The stop switch of a quadcopter has to stand above a heap of wiring where one finger finds it. Design what holds it up; 2,000 a year.

Datum: the switch's vertical axis, on the deck's upper face, x along the craft. The rocker's rim tops out at 39 mm, and the flat underside of the switch is 14.5 mm lower. Below that hangs a sleeve over its contacts, 19 × 7 mm and 10 mm deep, with a 5.4 mm cable sleeve leaving toward +x, 21 mm above the deck. The deck is 1.9 mm thick and ends at y = −1, so the switch overhangs it. It offers a 3.2 mm hole at (8, −5) and a slot 20 × 3 mm, along x, centred at (−5.7, −8). A radio receiver fills the space beyond y = −9. On the other side a propeller of 60 mm radius turns about (−11.7, 74), its tips 20 to 22 mm above the deck. The finger presses with 3 N, up to 5.5 mm off the axis in y.

The holder is a hollow pedestal with a cup on top, which is a natural moulding. I take ABS: tough, and easy to glue the switch to.

It stands 24.5 mm high on a base 23 × 14 mm, with 1.8 mm walls round the hollow and 1° of draft. Draft inside and out thins the cup's walls to about 1.3 mm at the rim. That is enough: 3 N on one long wall, 1.3 × 19 mm, is 0.12 MPa. The cup has 0.2 mm of play across the contact sleeve, 0.1 mm a side at its floor, and the switch rests on its rim. For that the cup is 10.5 mm deep: in a cup of 10 mm, as deep as the sleeve, a sleeve slightly over size lifts the switch off the rim and its glue. The cup's floor is therefore 14 mm above the deck, and the hollow's ceiling 1.8 mm under it. A notch at the +x end lets the cable out, and the wall beside the cup is cut back on the receiver's side.

The switch hangs over the deck's edge, so a press tips the holder outward: 3 N × 6.5 mm = 20 N mm. A tapping screw 4 mm inside the edge resists it with 5 N. It bites in a 6 mm boss that fills one inner corner, with a 2.5 mm pilot hole. A tongue 2.6 mm thick drops into the deck's slot, so one screw is enough to stop the holder turning. The tongue is 1.7 mm long and stays within the deck.

A hazard stands. The switch's rim is 15 mm wide, so the propeller's tips pass 74 − 7.5 − 60 = 6.5 mm outside it, and 17 mm below its top. Nothing on the holder stops a finger that slips off outward. A fence has no room: a fingertip 16 mm wide, pressing 5.5 mm off the axis, reaches 5.5 + 8 = 13.5 mm out, and the tips pass at 14 mm. A shelf over the tips, as long as the holder, would cover 23 mm of a disc 120 mm across and leave the rest of the hand open to it. The switch must therefore not be worked while the rotors turn, so in this place it fails as a stop for them and only cuts the power of a craft at rest. The rotors are stopped from the transmitter first, and a label beside the switch must say so before the craft is used. The flight board must also stop them by itself when the transmitter's signal is lost; that is to be tried with the propellers off before the first flight. The cure lies outside this part: another place for the switch, clear of the propellers, or guards round them. That choice is the lead engineer's, and is to be made before the craft is used.

The model, in CadQuery:

```python
"""Switch holder."""

import math
import cadquery as cq

END_SLOT = (20, 3)
END_SLOT_Y = (4.5, 19)
TAB_L = 1.7
SWITCH_Y = 27
SWITCH_BODY = (18.9, 12.7, 12.5)
BOOT = (19, 7, 10)
BOOT_TUBE_D = 5.4
BOOT_TUBE_Z = -16
HOLDER_L, HOLDER_Y, HOLDER_H, HOLDER_WALL, HOLDER_R = 23, (-8.5, 5.5), 24.5, 1.8, 2.4
HOLDER_PLAY, BOOT_PLAY = 0.2, 0.5  # across the boot, and under it, so that the switch rests on the rim
HOLDER_FLOOR = HOLDER_H - BOOT[2] - BOOT_PLAY
HOLDER_SCREW, HOLDER_BOSS_D, HOLDER_PILOT, TONGUE_X = (8, -5), 6, 2.5, (-9, 2)
DRAFT, SHUT_OFF = 1, 3
BOSS_R = 0.6


def rounded_rect(length, width, radius):
    """A rectangle with rounded corners."""
    return cq.Sketch().rect(length, width).vertices().fillet(radius)


def holder_body():
    """The switch holder from above and outside: a pedestal, and on it a cup for the switch's boot with a notch for its wires."""
    cup = (BOOT[0] + HOLDER_PLAY, BOOT[1] + HOLDER_PLAY)
    body = (
        cq.Workplane("XY", origin=(0, sum(HOLDER_Y) / 2, 0))
        .placeSketch(rounded_rect(HOLDER_L, HOLDER_Y[1] - HOLDER_Y[0], HOLDER_R))
        .extrude(HOLDER_H, taper=DRAFT)
    )
    front = (
        cq.Workplane("XY", origin=(0, -cup[1] / 2 - HOLDER_WALL - HOLDER_L / 2, HOLDER_FLOOR))
        .rect(2 * HOLDER_L, HOLDER_L)
        .extrude(HOLDER_H - HOLDER_FLOOR, taper=-DRAFT)
    )
    pocket = (
        cq.Workplane("XY", origin=(0, 0, HOLDER_FLOOR))
        .placeSketch(rounded_rect(*cup, HOLDER_PLAY))
        .extrude(HOLDER_H - HOLDER_FLOOR, taper=-DRAFT)
    )
    notch_z = HOLDER_H + SWITCH_BODY[2] + BOOT_TUBE_Z - BOOT_TUBE_D / 2 - HOLDER_PLAY
    notch = (
        cq.Workplane("XY", origin=(HOLDER_L / 2, 0, notch_z))
        .rect(HOLDER_L / 2, BOOT_TUBE_D + HOLDER_PLAY)
        .extrude(BOOT[2], taper=-DRAFT)
    )
    return body.cut(front).cut(pocket).cut(notch)


body, room = holder_body(), HOLDER_FLOOR - HOLDER_WALL
core = (
    cq.Workplane("XY", origin=(0, sum(HOLDER_Y) / 2, 0))
    .placeSketch(
        rounded_rect(HOLDER_L - 2 * HOLDER_WALL, HOLDER_Y[1] - HOLDER_Y[0] - 2 * HOLDER_WALL, 2 * BOSS_R)
    )
    .extrude(room, taper=DRAFT)
    .faces(">Z")
    .edges()
    .fillet(BOSS_R)
)

# the screw's boss fills a corner
screw = cq.Vector(*HOLDER_SCREW, 0)
boss = cq.Solid.makeCone(
    HOLDER_BOSS_D / 2 - room * math.tan(math.radians(DRAFT)), HOLDER_BOSS_D / 2, room, pnt=screw
)
pilot = cq.Solid.makeCone(
    HOLDER_PILOT / 2, HOLDER_PILOT / 2 - room * math.tan(math.radians(DRAFT / 2)), room, pnt=screw
)

# a tongue in the deck's end slot places it
tongue = (
    cq.Workplane("XY", origin=(sum(TONGUE_X) / 2, END_SLOT_Y[1] - SWITCH_Y, 0))
    .placeSketch(
        rounded_rect(TONGUE_X[1] - TONGUE_X[0], END_SLOT[1] - 2 * HOLDER_PLAY, HOLDER_R - HOLDER_WALL)
    )
    .extrude(-TAB_L, taper=SHUT_OFF)
)

result = body.cut(core).union(cq.Workplane(obj=boss)).cut(cq.Workplane(obj=pilot)).union(tongue)
```
